A benchtop spin coater has a sheet-steel housing that is lowered over a loaded base plate. This part closes the housing's underside round the plate and ties the two together.

- Datum: x right and y back from the spindle axis; z 0 at the base plate's top.
- Base plate: x ±177, y −236 to 152. M4 screws come up through it at x ±170, y −170, −35, 100, and at x −95, 0, 95, y −226, 144.
- Equipment fills x ±156, y −205 to 127, and must pass through.
- M8 foot studs stand 6 mm proud at (±136, −217).
- Housing walls, inside: x ±188.8, y 159.8, rear corner radius 6.8.
- The front undercut ends at y −243.2. It rises forward at 20°, with outer corners of radius 36 along that slope.
- The 18.6 kg machine may be lifted by its housing.
- Solvent drips, 15 to 35 °C.
- 150 a year.

The part is a flat rim that joins thin steel walls to the base, so I cut it by laser from 1.2 mm DC01, weld it in and powder-coat it with the housing.

- **Opening:** 324 x 344 mm passes the equipment with 6 mm at each side and 4 mm in front. The rim still laps the base plate by 15 mm at the sides, 17 behind and 27 in front.
- **Screws:** twelve 5.4 mm holes take M4 clinch nuts, so the lowered housing is fastened wholly from below.
- **Load:** 182 N over twelve screws is 15.2 N each. At 19 mm from the wall, on a strip 40 mm wide less its hole, that gives 15.2 × 19 / (34.6 × 1.2² / 6) = 35 MPa. DC01 yields at 140 or more.
- **Front corners:** a 36 mm round cut at 20° stretches to 36 / sin 20° = 105 mm, so these corners are quarter ellipses.
- **Feet:** two 10 mm holes clear the front studs. The rear ones stand in the opening.

CAD program (build123d, mm):

```python
"""Floor. The rim that closes the housing round the base plate; its front corners follow the nose."""

import math
from build123d import *

def sin(degrees):
    return math.sin(math.radians(degrees))


def cos(degrees):
    return math.cos(math.radians(degrees))


CLINCH_HOLE = {3: 4.2, 4: 5.4}
WIDTH, BACK_Y = 380, 161
FLOOR_Z, SEAM_Z, SEAM_Y = 32, 259.5, -202
SLOPE, FACE_LENGTH, NOSE_R, CORNER_R = 20, 228, 36, 8
SHEET = 1.2
WALL_X = WIDTH / 2 - SHEET
CHIN = (SEAM_Z - FACE_LENGTH * cos(SLOPE) - FLOOR_Z) / sin(SLOPE)  # the undercut, from the front face to the floor
CHIN_Y = SEAM_Y - FACE_LENGTH * sin(SLOPE) + CHIN * cos(SLOPE)
FLOOR_OPENING, FLOOR_OPENING_Y, FLOOR_OPENING_R = (324, 344), -37, 10
BASE_SCREWS = [(x, y) for x in (170, -170) for y in (-170, -35, 100)] + [(x, y) for x in (95, 0, -95) for y in (-226, 144)]
FEET = [(136, -217), (-136, -217), (152, 123), (-152, 123)]
FOOT_HOLE = 10
UP = (Align.CENTER, Align.CENTER, Align.MIN)
DOWN = (Align.CENTER, Align.CENTER, Align.MAX)


def outline(points, plane=Plane.XZ):
    """A closed sketch; a corner (u, v, r) is rounded by r, or chamfered if r is negative."""
    with BuildSketch(plane) as sketch:
        with BuildLine():
            Polyline(*[p[:2] for p in points], close=True)
        make_face()
        for u, v, r in (p for p in points if len(p) == 3):
            corner = sketch.vertices().sort_by_distance((u, v, 0))[0]
            if r > 0:
                fillet(corner, r)
            else:
                chamfer(corner, -r)
    return sketch.sketch


def holes(plane, points, diameter, depth):
    """Holes from a plane: along its normal, or against it if the depth is negative."""
    with Locations(plane), Locations(*points):
        Cylinder(diameter / 2, abs(depth), align=UP if depth > 0 else DOWN, mode=Mode.SUBTRACT)


half, sweep = WALL_X, NOSE_R / sin(SLOPE)
front, back = CHIN_Y + SHEET * sin(SLOPE), BACK_Y - SHEET
with BuildPart() as part:
    with BuildSketch():
        add(outline([(-half, CHIN_Y + sweep), (half, CHIN_Y + sweep), (half, back, CORNER_R - SHEET), (-half, back, CORNER_R - SHEET)], Plane.XY))
        with Locations((0, CHIN_Y + sweep)):
            Rectangle(WIDTH - 2 * NOSE_R, 2 * (CHIN_Y + sweep - front))
            with GridLocations(WIDTH - 2 * NOSE_R, 0, 2, 1):
                Ellipse(NOSE_R - SHEET, CHIN_Y + sweep - front)
        with Locations((0, FLOOR_OPENING_Y)):
            RectangleRounded(*FLOOR_OPENING, FLOOR_OPENING_R, mode=Mode.SUBTRACT)
    extrude(amount=SHEET)
    holes(Plane.XY, BASE_SCREWS, CLINCH_HOLE[4], SHEET)
    holes(Plane.XY, FEET[:2], FOOT_HOLE, SHEET)

result = part.part
```
